This is the body of a hand-cranked desk automaton. It carries the camshaft and a deck with figures, and must show the works from all four sides. Take the centre of its underside as datum. The base below is 90 x 64 mm and takes screws on 74 x 48 mm; the deck lies at 72 mm height on the same pattern. All eight screws are M3, form their own thread and enter the box by 8.2 mm. The deck's lugs drop 2 mm into an opening of 82 x 56 mm, and one, 12 mm wide, reaches 1.85 mm further at the right-hand end. The shaft runs front to back at 27 mm height, with journals of 12 mm in front and 13 mm behind. Its crank and flange turn 34.3 mm from the centre. Cams and spacers fill 54.8 mm between the walls, and one cam sweeps a radius of 23.2 mm. The crank's handle, 24 mm off the shaft, may be pushed inward with 10 N. Make 100 a year.

Four walls of 4 mm leave 56 mm inside for the 54.8 mm of cams and spacers. Columns of 8 x 8 mm in the corners take the screws of base and deck.

Printed upright in PLA, the windows decide the shape. Their roofs slope at 45° and need no support, except under the flat ridges, 22 mm wide on the long sides. A post 18 mm wide rises from each long sill to carry a bearing. Bosses add 2 mm outside, so each bore is 6 mm long and ends 0.3 mm from crank or flange. The bores have 0.3 mm of play and a sloping roof, since they lie on their side in the print.

With the crank up, a push of 10 N lands on the boss's upper edge, 29 mm above the sill: 290 N mm over 48 mm³ is 6 MPa, taken as solid. The sill, 6 mm high and held only at its ends, has the harder task: the push, 32 mm above its middle, twists each half with 160 N mm, which over 22 mm³ is 7 MPa in shear. Solid PLA bears both.

A notch in the right-hand wall takes the longer lug, so the deck goes on one way only.

The part in build123d (millimetres):

```python
"""Box."""

from math import cos, radians, sin, tan
from build123d import *

RUN_PLAY = 0.3  # on the diameter
END_PLAY = 0.3  # at each face
LEAD_IN = 0.4
LAYER = 0.2
SHORT_SCREW = 10
MIDDLE_SCREW = 16
PILOT_D = 2.5
CBORE_DEPTH = 3.2
TIP_ROOM = 2  # pilot hole beyond a clamping screw's tip
BOX_L, BOX_W, BOX_H, BOX_R, WALL = 90, 64, 72, 3, 4
BASE_T = 5
FOOT_H = 6
POST_PITCH_X, POST_PITCH_Y, COLUMN = 74, 48, 8
SILL_H = 6
LONG_WINDOW_W, LONG_WINDOW_EAVE, LONG_WINDOW_TOP = 70, 39, 63
END_WINDOW_W, END_WINDOW_EAVE, END_WINDOW_TOP = 42, 47, 62
SHAFT_H, POST_W, BOSS_D, BOSS_L = 27, 18, 16, 2
ROOF_SLOPE, ROOF_RISE = 36, 0.4  # roof over a lying bore
DECK_T = 5
LUG_L = 12
LUG_H = 2
NOTCH = 2  # depth in the end wall, for the deck's longer lug, so that the deck goes on one way only
BOX_Z = FOOT_H + BASE_T
SHAFT_D = 12
REAR_D = 13
HANGING = (Align.CENTER, Align.CENTER, Align.MAX)


def polar(r, angle):
    return Vector(r * cos(radians(angle)), r * sin(radians(angle)))


CORNERS = [(i * POST_PITCH_X / 2, j * POST_PITCH_Y / 2) for j in (-1, 1) for i in (-1, 1)]


def underside(x, y, z=0):
    """A place on a face that looks down."""
    return Plane((x, y, z), z_dir=(0, 0, -1))


def facing(x, y, z, angle=0):
    """A place whose z points to the front, turned anticlockwise as seen from there."""
    return Location((x, y, z), (90, 0, 0)) * Rot(0, 0, angle)


def window(width, eave, top):
    """A window above the sill whose roof slopes at 45 degrees."""
    ridge = width / 2 - (top - eave)
    with BuildSketch(mode=Mode.PRIVATE) as outline:
        Polygon((-width / 2, SILL_H), (width / 2, SILL_H), (width / 2, eave), (ridge, top), (-ridge, top), (-width / 2, eave), align=None)
    return outline.sketch


def pilot_hole(depth):
    """A pilot hole for M3 with its lead-in, from the origin along -z."""
    with BuildPart(mode=Mode.PRIVATE) as hole:
        Cylinder(PILOT_D / 2, depth, align=HANGING)
        Cone(PILOT_D / 2, PILOT_D / 2 + LEAD_IN, LEAD_IN, align=HANGING)
    return hole.part


def bearing_bore(d):
    """The bore for a journal through post and boss, from z = 0 along z, with two lead-ins and a roof toward y that prints without support."""
    length = WALL + BOSS_L
    with BuildPart(mode=Mode.PRIVATE) as bore:
        for z, ease in ((0, LEAD_IN), (LEAD_IN, 0), (length - LEAD_IN, 0), (length, LEAD_IN)):
            r = (d + RUN_PLAY) / 2 + ease
            eave = polar(r, 90 - ROOF_SLOPE)
            ridge = eave.X - (r + ROOF_RISE - eave.Y) / tan(radians(ROOF_SLOPE))
            with BuildSketch(Plane.XY.offset(z)):
                with BuildLine():
                    CenterArc((0, 0), r, 90 + ROOF_SLOPE, 360 - 2 * ROOF_SLOPE)
                    Polyline(eave, (ridge, r + ROOF_RISE), (-ridge, r + ROOF_RISE), (-eave.X, eave.Y))
                make_face()
        loft(ruled=True)
    return bore.part


with BuildPart() as box:
    with BuildSketch():
        RectangleRounded(BOX_L, BOX_W, BOX_R)
        Rectangle(BOX_L - 2 * WALL, BOX_W - 2 * WALL, mode=Mode.SUBTRACT)
        with Locations(*CORNERS):
            Rectangle(COLUMN, COLUMN)
    extrude(amount=BOX_H)
    # Long windows, each with a bearing post on its sill
    with BuildSketch(Plane.XZ.offset(BOX_W / 2), Plane.XZ.offset(WALL - BOX_W / 2)):
        add(window(LONG_WINDOW_W, LONG_WINDOW_EAVE, LONG_WINDOW_TOP))
        Rectangle(POST_W, SHAFT_H, align=(Align.CENTER, Align.MIN), mode=Mode.SUBTRACT)
        with Locations((0, SHAFT_H)):
            Circle(POST_W / 2, mode=Mode.SUBTRACT)
    extrude(amount=-WALL, mode=Mode.SUBTRACT)
    # End windows
    with BuildSketch(Plane.YZ.offset(BOX_L / 2), Plane.YZ.offset(WALL - BOX_L / 2)):
        add(window(END_WINDOW_W, END_WINDOW_EAVE, END_WINDOW_TOP))
    extrude(amount=-WALL, mode=Mode.SUBTRACT)
    # Bearing bosses
    with BuildSketch(Plane.XZ.offset(BOX_W / 2), Plane.XZ.offset(-BOX_W / 2 - BOSS_L)):
        with Locations((0, SHAFT_H)):
            Circle(BOSS_D / 2)
    extrude(amount=BOSS_L)
    # Bearing bores
    for y, d in ((WALL - BOX_W / 2, SHAFT_D), (BOX_W / 2 + BOSS_L, REAR_D)):
        with Locations(facing(0, y, SHAFT_H)):
            add(bearing_bore(d), mode=Mode.SUBTRACT)
    # Notch for the deck's longer lug, in the right-hand wall
    with Locations((BOX_L / 2 - WALL, 0, BOX_H)):
        Box(2 * NOTCH, LUG_L + 2 * END_PLAY, LUG_H + 2 * LAYER, align=HANGING, mode=Mode.SUBTRACT)
    # Pilot holes in the columns
    with Locations(*[(x, y, BOX_H) for x, y in CORNERS]):
        add(pilot_hole(SHORT_SCREW - DECK_T + CBORE_DEPTH + TIP_ROOM), mode=Mode.SUBTRACT)
    with Locations(*[underside(x, y) for x, y in CORNERS]):
        add(pilot_hole(MIDDLE_SCREW - BOX_Z + CBORE_DEPTH + TIP_ROOM), mode=Mode.SUBTRACT)

result = box.part
```
